- Job: carries a hand meat grinder on a table's edge, takes in the food and guides it to a cutter. It also provides the standing half of the cut.
- Datum: barrel axis at its rear face; X toward the outlet, Y down.
- Feed screw: rear disc 35.7 mm across, X 0 to 6; flights 35 mm, to X 65.9; journal 17.7 mm, X 65.9 to 72.05.
- Cutter: 49 mm across, teeth from radius 11.5 mm outward, rubbing at X 72.
- Clamp screw: M8, vertical, with 40 mm of thread. Its 23 mm pad stands 4.7 mm above the end of the shank. Tabletops are 15 to 35 mm thick.
- Crank arm: near face at X −22 at radius 55 mm, and at X −16 at radius 140 mm. Keep 10 mm clear.
- A 60 mm bowl goes under the cutter; the mouth is at least 55 × 60 mm.
- Loads: 200 N sideways at radius 184 mm, X −67; 2,500 N of clamping.
- Wet, salty food; hand washing. Low cost; 50,000 a year.

One casting does every job, which saves joints and cost. Grey iron is stiff and gives the grid a hard edge; tin keeps the food off it, except at the cutting face.

- **Grid:** six arms, 6 mm thick, carry the 18 mm front bearing. Their windows narrow outward, which leaves sharp edges on the outlet face. That face is machined after tinning.
- **Barrel:** a 36 mm bore clears the flights by 0.5 mm. Spiral ribs stop the food from turning, and end before the grid.
- **Jaw:** it stands 91.5 mm below the axis, leaving 67 mm under the cutter. Lip and heel are 46 mm wide, so 2,500 N × 23 mm = 57 Nm resists the 55 Nm from the crank.
- **Clamp boss:** its top is 41.5 mm below the jaw, so the pad opens to 36 mm. It is tapped after tinning.
- **Column and arm:** a T section, flange toward the table, where clamping pulls on the arm.

Hopper and column share one flat parting, and cores form the inside.

The part in build123d (millimetres):

```python
"""Body."""

from functools import cache
from math import radians, tan
from build123d import *

LEAN = tan(radians(2))  # draft
BLEND_R = 3
EDGE_R = 2
M8 = 8
LEAD_IN = 0.5
BARREL_D, BARREL_L = 50, 72
BEAD_X, BEAD_R, BEAD_RISE = 64.5, 2, 1.2
PANEL_X, PANEL_L, PANEL_W, PANEL_TIP, PANEL_LINE, PANEL_RISE = 30.5, 47, 16, 3.5, 1.5, 0.8
HOPPER_X, RIM_R = 28, 2.5
HOPPER_WALL = 4.5
HOPPER = [(0, 23, 22.5), (-14, 23.5, 23), (-27, 24.5, 25), (-41, 30, 32), (-53, 36, 40)]
BORE_D, JOURNAL_D, GRID_X = 36, 18, 66
CORED_D, RING_D, RIB_END_X, GROOVE_X = 33, 42, (55, 61), (7, 64.5)
GROOVES, GROOVE_OVAL, GROOVE_W, GROOVE_PITCH, GROOVE_BEND_R = 7, (20.2, 20.5), 11, 15, 5
SPOKES, SPOKE_W, SPOKE_BEVEL, WINDOW_R, WINDOW_CORNER = 6, 3.6, 5, (11.5, 20.5), 2.5
BACK_X, FRONT_X, RIB_HALF, RIB_NOSE, FLANGE_HALF, FLANGE_T, FLANGE_EDGE = 1.5, 21.5, 4.5, 3.5, 12, 6, 2.4
JAW_Y, JAW_X, JAW_HALF, LIP_W, LIP_RISE = 91, 52, 26, 3, 0.5
HEEL_W, STOP_X, STOP_H, STOP_R = 5, 22.5, 12, 0.5
CLAMP_X, BOSS_D, BOSS_Y = 36.5, 17, (133, 148.5)
FOOT = [(56, FRONT_X, FLANGE_HALF, FLANGE_T, 0), (64, FRONT_X, FLANGE_HALF, FLANGE_T, 0), (73, 22.5, 13, 7.5, LEAN),
        (79, 28, 17, 15, LEAN), (83, 43, 23, 32, LEAN), (86, JAW_X, JAW_HALF, 42, LEAN / 2), (JAW_Y, JAW_X, JAW_HALF, 42, -LEAN)]
CLAMP_ARM = [(BACK_X, JAW_Y, 26.5, JAW_Y, RIB_HALF, 24, 13.5, -LEAN), (BACK_X, 95, 25, 95, RIB_HALF, 21, 9.5, -LEAN),
             (BACK_X, 98, 22, 98, RIB_HALF, 12, 6.5, -LEAN),
             (BACK_X, 108, FRONT_X, 108, RIB_HALF, 11, FLANGE_T, 0), (BACK_X, 122, FRONT_X, 119, RIB_HALF, 11, FLANGE_T, 0),
             (BACK_X, 139, 22, 127.5, RIB_HALF, 11, FLANGE_T, 0), (9.5, 148, 25.5, 132, 5.5, 10.5, FLANGE_T, 0),
             (24, 148, 31, 133.5, 7.5, 8.2, FLANGE_T, 0), (CLAMP_X, 148.2, CLAMP_X, 133.5, 8, 8.2, FLANGE_T, 0)]
RIM_Y, RIM_A, RIM_B = HOPPER[-1][0], *(half - HOPPER_WALL / 2 for half in HOPPER[-1][1:])
LIP_X, LIP_Y, SEAT_HALF = JAW_X - LIP_W, JAW_Y + LIP_RISE, JAW_HALF - LIP_W
SEATS = [(LIP_X, LIP_W), (STOP_X + HEEL_W / 2, HEEL_W)]  # lip and heel: x, width


def at_x(x):
    return Plane.YZ.offset(x)


def at_y(y):
    return Plane.XZ.offset(-y)


def turned(*outline, corner=0):
    """A round about X from its outline (x, radius)."""
    with BuildPart() as part:
        with BuildSketch() as sketch:
            Polygon((outline[0][0], 0), *[p for p in outline if p[1]], (outline[-1][0], 0), align=None)
            if corner:
                fillet([v for v in sketch.vertices() if v.Y > 0], corner)
        revolve(axis=Axis.X)
    return part.part


def rod(d, start, end):
    return turned((start, d / 2), (end, d / 2))


def smooth(rows):
    """Rounds off the corners between the rows of a loft."""
    for _ in range(2):
        rows = [rows[0], *([a + (b - a) * t for a, b in zip(*pair)] for pair in zip(rows, rows[1:]) for t in (0.25, 0.75)), rows[-1]]
    return [rows[0], *rows[3:-3:2], rows[-1]]


def tee(back_x, back_y, front_x, front_y, rib, half, thick, lean):
    """Half a T section of the column: a rib behind a crowned flange."""
    way = Vector(front_x - back_x, front_y - back_y)
    depth, flange, edge = way.length, way.length - thick, FLANGE_EDGE
    crown, swell = half / 12, max(0, half - FLANGE_HALF) / 8
    spans = [[(0, 0), (0, rib - edge), (1, rib), (RIB_NOSE, rib)],
             [(RIB_NOSE, rib), (flange, rib + swell), (flange, half), (flange + edge, half)],
             [(flange + edge, half), (depth - crown - edge, half)],
             [(depth - crown - edge, half), (depth - crown, half), (depth, half - edge), (depth, 0)],
             [(depth, 0), (0, 0)]]
    plane = Plane((back_x, back_y), x_dir=way, z_dir=way.cross(Vector(0, lean, 1)))
    return plane * Face(Wire([Edge.make_bezier(*span) for span in spans]))


def column():
    """Column, fixed jaw and clamp arm."""
    foot = [tee(BACK_X, y, x, y, RIB_HALF, *flange) for y, x, *flange in smooth(FOOT)]
    with BuildPart() as part:
        extrude(foot[0], FOOT[0][0], dir=(0, -1, 0))
        loft(foot)
        loft([tee(*row) for row in smooth(CLAMP_ARM)])
        mirror(about=Plane.XY)
    return part.part


def hopper(wall=0):
    with BuildPart() as part:
        for y, a, b in smooth(HOPPER):
            with BuildSketch(at_y(y)), Locations((HOPPER_X, 0)):
                Ellipse(a - wall, b - wall)
        loft()
    return part.part


def panel_frame():
    """The raised frame on the barrel's side, with three points at each end."""
    with BuildPart() as part:
        with BuildSketch():
            with Locations((PANEL_X, 0)):
                Rectangle(PANEL_L, PANEL_W)
                with GridLocations(PANEL_L - 2 * PANEL_LINE, PANEL_W / 2 - PANEL_LINE, 2, 3):
                    RegularPolygon(PANEL_TIP, 4)
            offset(amount=-PANEL_LINE, kind=Kind.INTERSECTION, mode=Mode.SUBTRACT)
        extrude(amount=BARREL_D)
        add(rod(BARREL_D + 2 * PANEL_RISE, 0, BARREL_L), mode=Mode.INTERSECT)
    return part.part


@cache
def body_outside():
    """The body before it is cored, its barrel longer at each end."""
    with BuildPart() as part:
        with BuildSketch(at_x(BARREL_L / 2).rotated((-90, 0, 0))):
            Circle(BARREL_D / 2)
        extrude(amount=BARREL_L / 2 + 2 * BLEND_R, both=True)
        for limb in column(), hopper():
            add(limb)
            fillet(part.edges(Select.NEW), BLEND_R)
        with Locations(at_x(BEAD_X)):
            Torus(BARREL_D / 2 + BEAD_RISE - BEAD_R, BEAD_R)
        add(panel_frame())
        # Rim bead
        with BuildLine(at_y(RIM_Y)) as rim:
            for start in 0, 180:
                EllipticalCenterArc((HOPPER_X, 0), RIM_A, RIM_B, start_angle=start, arc_size=180)
        with BuildSketch(), Locations(Location((HOPPER_X + RIM_A, RIM_Y), -90)):
            Circle(RIM_R)
        sweep(path=rim.wire())
        # Lip and heel, on which the jaw stands, and boss of the clamp screw
        with BuildSketch(at_y(LIP_Y)):
            for x, width in SEATS:
                with Locations((x, 0)):
                    RectangleRounded(width, 2 * SEAT_HALF, 1)
        extrude(amount=LIP_W - 1)
        with Locations(Location((CLAMP_X, 0), 90)):
            add(turned((BOSS_Y[0] - BOSS_D / 2 * LEAN, 0), (BOSS_Y[0], BOSS_D / 2), (BOSS_Y[1], BOSS_D / 2), corner=EDGE_R))
    return part.part


def groove():
    """Half a turn of a right-handed groove. It crosses the parting squarely, so that it draws from the core box"""
    slant, r, reach = 1.5 * GROOVE_PITCH, CORED_D / 2, BARREL_D / 2
    line = [(-slant, reach), (-slant, r), (slant, -r), (slant, -reach)]
    with BuildPart() as part:
        with BuildSketch() as plan:
            Polygon(*line, *[(x + GROOVE_W, y) for x, y in line[::-1]], align=None)
            fillet([v for v in plan.vertices() if abs(v.Y) < BORE_D / 2], GROOVE_BEND_R)
        extrude(amount=reach, taper=2)
        with BuildSketch(at_x(-BARREL_L)):
            Ellipse(*GROOVE_OVAL)
        extrude(amount=2 * BARREL_L, mode=Mode.INTERSECT)
        fillet([e for e in part.faces().sort_by(Axis.Z)[-1].edges() if e.center().Z > 1], EDGE_R)
    return part.part


@cache
def body_inside():
    """The cored room: a bore whose spiral ribs run out before the grid, the hopper's throat and the outlet."""
    start, end = GROOVE_X
    with BuildPart() as part:
        with Locations(Pos(HOPPER_X), Pos(HOPPER_X) * Rot(X=180)), GridLocations(GROOVE_PITCH, 0, GROOVES, 1):
            add(groove())
        add(rod(BARREL_D, start, end - 1), mode=Mode.INTERSECT)
        add(turned((start, CORED_D / 2), (RIB_END_X[0], CORED_D / 2), (RIB_END_X[1], RING_D / 2), (end, RING_D / 2)))
        add(hopper(HOPPER_WALL))
        # The windows narrow outward, which bevels the spokes to cutting edges
        with BuildSketch(at_x(end)) as windows:
            Circle(WINDOW_R[1])
            Circle(WINDOW_R[0], mode=Mode.SUBTRACT)
            with PolarLocations(BORE_D / 2, SPOKES):
                Rectangle(BORE_D, SPOKE_W, mode=Mode.SUBTRACT)
            fillet(windows.vertices(), WINDOW_CORNER)
        extrude(amount=BARREL_L - end + 2 * BLEND_R, taper=SPOKE_BEVEL)
    return part.part


def barrel_ends():
    """What lies beyond the barrel's two faces."""
    return [rod(BARREL_D + 3 * BLEND_R, x, x + 3 * BLEND_R) for x in (-3 * BLEND_R, BARREL_L)]


with BuildPart() as part:
    add(body_outside())
    add(barrel_ends(), mode=Mode.SUBTRACT)
    add(body_inside(), mode=Mode.SUBTRACT)
    for d, start, end in (BORE_D, 0, GRID_X), (JOURNAL_D, GRID_X, BARREL_L):
        add(turned((start, d / 2 + LEAD_IN), (start + LEAD_IN, d / 2), (end, d / 2)), mode=Mode.SUBTRACT)
    # The fillet at the jaw's root is cut square, as a stop for the table's edge
    with BuildSketch(), Locations((STOP_X, LIP_Y)):
        RectangleRounded(JAW_X, STOP_H, STOP_R, align=Align.MIN)
    extrude(amount=JAW_HALF, both=True, mode=Mode.SUBTRACT)
    with Locations(Location((CLAMP_X, 0), 90)):
        add(rod(M8, BOSS_Y[0] - 1, BOSS_Y[1] + 1), mode=Mode.SUBTRACT)

result = part.part
```
